- Front panel of a 1.9 kg rack instrument. It alone holds the instrument in the rack, and it carries the meter.
- Datum: centre of the front face, x right, y up.
- Rack: panel 107 x 132.5 mm, M4 screws at (0, ±62).
- Side walls behind: webs 98 mm apart between centres, M3 threads at (±44, ±49.5).
- Meter: flat back on the face, 96 x 72 mm round (0, 18.75). M3 studs at (±36, 44.75) and (±36, -7.25). Its rear body, 57 x 23.4 mm, passes through at (0, -3.75).
- Board-mounted controls at y = -39.4: 6 mm bushes at x = -34 and 0, 3 mm lamps at -19.4 and -14.3. Screwdriver access to a 2.4 mm spindle at (14, -38.4).
- Protective earth: M3 stud at (20, 22), under the meter.
- Worst load: 100 N down on the instrument's rear, with its own weight, pulls the lower rack screw with 190 N.
- 2,000 a year, indoors.

The panel's outline is given, so thickness is the main choice. The lower rack screw bends the plate between the side walls: 190 N × 98 mm / 4 = 4.7 N·m. Below the push-button hole 23.6 mm of plate is left, or 19.1 mm less the rack hole. At 2.66 mm thick this strip alone would see about 207 MPa, above the typical yield of 5052-H32, 193 MPa; at 2 mm it would see 366 MPa. The rest of the plate helps, and a load test must show how much.

The plate is flat with many holes, which suits turret punching. The two lamp holes and the two rack holes are drilled instead: the strips between the lamp holes, 1.6 mm, and outside the rack holes, 2 mm, are narrower than the sheet is thick, and punching would bulge them. The wall screws and earth stud are countersunk, because the meter must lie flat over three of them. A 62 x 25 mm slot clears the meter's body by 0.8 mm above and below. Bushes and lamps get 0.25 mm all round, as they stand on a separate board. The rack holes are 4.5 mm, the usual clearance for M4, and leave the screws 0.25 mm all round. Holes of 4.1 mm would leave only 0.05 mm, which paint in the holes or 0.1 mm of error in the 124 mm pitch uses up. The fit in the frame still needs a test. Paint is masked at the earth points.

The part in build123d (millimetres):

```python
"""Front plate. The origin is the centre of the back face, x right and y up as seen from the front; the front face is at z = FRONT_T."""

from build123d import *

CUT = Mode.SUBTRACT
M3_CLEAR = 3.4
SINK_D = 6.7
CASE_L = 214
CASE_W = 100
PORT_IN = 6
PORT_Z = 49.5
BOARD_Z = -46
FRONT_W, FRONT_H, FRONT_T = 107, 132.5, 2.66  # the full height of a 3U panel, for a flat quarter-rack frame
MID = FRONT_H / 2
RACK_HOLE, RACK_PITCH = 4.5, 124  # M4 clearance, with room for paint and pitch error
CASE_SCREWS = [(x * (CASE_W / 2 - PORT_IN), y * PORT_Z) for x in (-1, 1) for y in (-1, 1)]
WINDOW_AT = (25.5, -41.2)
BOARD_T = 1.6
BOARD_TOP = MID + BOARD_Z + BOARD_T
CONTROL_H = 5
TRIMMER_H = 6
BUSH_D = 6
LAMP_D = 3
TRIMMER_HOLE = 4.2
PANEL_PLAY = 0.5
SWITCH_LEGS = [(12, 0), (17, 0), (22, 0), (4, -2.54), (4, 2.54)]  # three contacts, and two feet that take the hand's force
LAMP_LEGS = [(3, 0), (5.54, 0)]
TRIMMER_LEGS = [(5.7, -1.27), (13.3, 1.27), (18.4, -1.27)]
JACK_LEGS = [(3, 0), (8, 0)]
SELECTOR_LEGS = [(x, y) for x in (20, 11) for y in (5, 0, -5)]
RELAY_LEGS = [(8, (1.5 - k) * 5.08) for k in range(4)]
ON_BOARD = {  # x, y, turn, legs
    "toggle": (0, 34, 0, SWITCH_LEGS), "green": (0, 19.4, 0, LAMP_LEGS), "red": (0, 14.3, 0, LAMP_LEGS),
    "button": (0, 0, 0, SWITCH_LEGS), "set point": (0, -14, 0, TRIMMER_LEGS),
    "plus": (CASE_L, -34, 180, JACK_LEGS), "ground": (CASE_L, -24, 180, JACK_LEGS), "gain": (CASE_L, -14, 180, TRIMMER_LEGS),
    "selector": (CASE_L, 0, 180, SELECTOR_LEGS), "relay": (CASE_L, WINDOW_AT[0], 180, RELAY_LEGS)}
METER_Y = 22.5
AXIS_Z = 62.5
METER_CUT = (62, 25)
STUDS = [(x * 36, METER_Y + y * 26) for x in (-1, 1) for y in (-1, 1)]
FRONT_EARTH_AT = (20, 22)  # behind the meter, on a bare patch


def panel_holes(side, *parts):
    """Place and diameter of the holes for parts on the board; side is -1 at the front, 1 at the rear."""
    return [((side * ON_BOARD[name][1], BOARD_TOP + high - MID), d) for name, high, d in parts]


RACK_HOLES = [(0, -RACK_PITCH / 2), (0, RACK_PITCH / 2)]
LAMP_HOLES = panel_holes(-1, ("green", CONTROL_H, LAMP_D + PANEL_PLAY), ("red", CONTROL_H, LAMP_D + PANEL_PLAY))
FRONT_HOLES = [*[(at, RACK_HOLE) for at in RACK_HOLES], *[((x, y + AXIS_Z - MID), M3_CLEAR) for x, y in STUDS],
               *panel_holes(-1, ("toggle", CONTROL_H, BUSH_D + PANEL_PLAY), ("button", CONTROL_H, BUSH_D + PANEL_PLAY), ("set point", TRIMMER_H, TRIMMER_HOLE))]
FRONT_SINKS = [*CASE_SCREWS, FRONT_EARTH_AT]

with BuildPart() as plate:
    with BuildSketch():
        Rectangle(FRONT_W, FRONT_H)
        with Locations((0, AXIS_Z - MID)):
            SlotOverall(*METER_CUT, mode=CUT)
        for at, d in FRONT_HOLES + LAMP_HOLES:
            with Locations(at):
                Circle(d / 2, mode=CUT)
    extrude(amount=FRONT_T)
    with Locations(*[(*at, FRONT_T) for at in FRONT_SINKS]):
        CounterSinkHole(M3_CLEAR / 2, SINK_D / 2, counter_sink_angle=90)

result = plate.part
```
